Warm drying air comes down a 25.4 mm tube through the roof of a washing deck and must turn rearward into the cowl of a suction nozzle. With the tube's axis and the floor as datum, the roof's underside lies 121.7 mm high and offers two 3.9 mm holes 21 mm to either side for 3.5 × 9.5 tapping screws from above; the way out is a 26.4 mm hole in the deck's 2.3 mm rear wall, 58 mm behind the axis and 80 mm high, followed by a 25.7 mm bore through the cowl's front wall from 120 to 126 mm behind. Another nozzle's roof at 66 mm limits the room below, the part goes in from underneath, the air is at low pressure, and 200 are needed a year.

This is a bent pipe with a flange in a tight place, wanted 200 times a year. Printed in PA12 it comes as one piece without a core or a weld, and nylon takes warm, damp air.

The pipe is 25.4 mm outside with a 1.6 mm wall, so it continues the tube above at the same bore. It turns on an 18 mm radius and runs level at 80 mm, which leaves 1.3 mm over the nozzle's roof below. That gap is small, but both parts are fixed to the same deck.

The tail is straight, so the duct can be held up under the roof and then pushed rearward through the wall's hole. It ends flush with the cowl's inner face, and 0.15 mm all round in the cowl's bore loses little air.

The 56 × 32 mm flange is 8 mm thick. The tapping screws bite 7.2 mm into its 2.8 mm holes.

CAD program (build123d, mm):

```python
"""Air duct. It takes the drying air from under the stub, through the hood's rear wall, into the cowl.

The stub is the tube in the deck's roof, the hood. Its axis stands at x = -147, y = -292; the floor is z = 0, and the rear lies toward -y.
"""

from build123d import *

ADD = Mode.ADD
CUT = Mode.SUBTRACT
Z = Vector(0, 0, 1)
SIDES = (1, -1)  # right, left
T2 = 2.28
RIB_WALL = 1.6
DECK_TOP = 124
STUB_AT = (-147, -292)
STUB_D = 25.4
AIR_Z, AIR_FLANGE, AIR_SCREW_X = 80, (56, 32, 8), 21  # the duct from the stub to the cowl
NOZZLE_Y = -436.5
COWL_W = 49
COWL_FRONT = 6


def rounds(places, way, d, length, mode=ADD):
    """Round bosses or holes that start at each of the places."""
    add([Solid.make_cylinder(d / 2, length, Plane(at, z_dir=way)) for at in places], mode=mode)


def holes(places, way, d, depth):
    rounds(places, way, d, depth, CUT)


def pad(u, v, w, h, r, plane=Plane.XY):
    """A rectangle with round corners about (u, v); with r at half its height or width it is a slot."""
    with BuildSketch() as s:
        with Locations((u, v)):
            if 2 * r < min(w, h):
                RectangleRounded(w, h, r)
            else:
                SlotOverall(max(w, h), min(w, h), rotation=0 if w > h else 90)
    return plane * s.face()


def pipe(corners, r, d, mode=ADD):
    """A round bar of diameter d along a line through the corners, bent to radius r."""
    with BuildLine() as line:
        FilletPolyline(*corners, radius=r)
    path = line.wire()
    add(Solid.sweep(Face(Wire.make_circle(d / 2, Plane(corners[0], z_dir=Vector(corners[1]) - Vector(corners[0])))), path), mode=mode)


AIR_SCREWS = [(STUB_AT[0] + s * AIR_SCREW_X, STUB_AT[1], DECK_TOP) for s in SIDES]

(x, y), (w, d, t), z = STUB_AT, AIR_FLANGE, DECK_TOP - T2
corners = [(x, y, z), (x, y, AIR_Z), (x, NOZZLE_Y + COWL_W / 2 - COWL_FRONT, AIR_Z)]
with BuildPart() as p:
    extrude(pad(x, y, w, d, 8, Plane.XY.offset(z)), -t)
    pipe(corners, 18, STUB_D)
    pipe(corners, 18, STUB_D - 2 * RIB_WALL, CUT)
    holes(AIR_SCREWS, -Z, 2.8, t + T2)

result = p.part
```
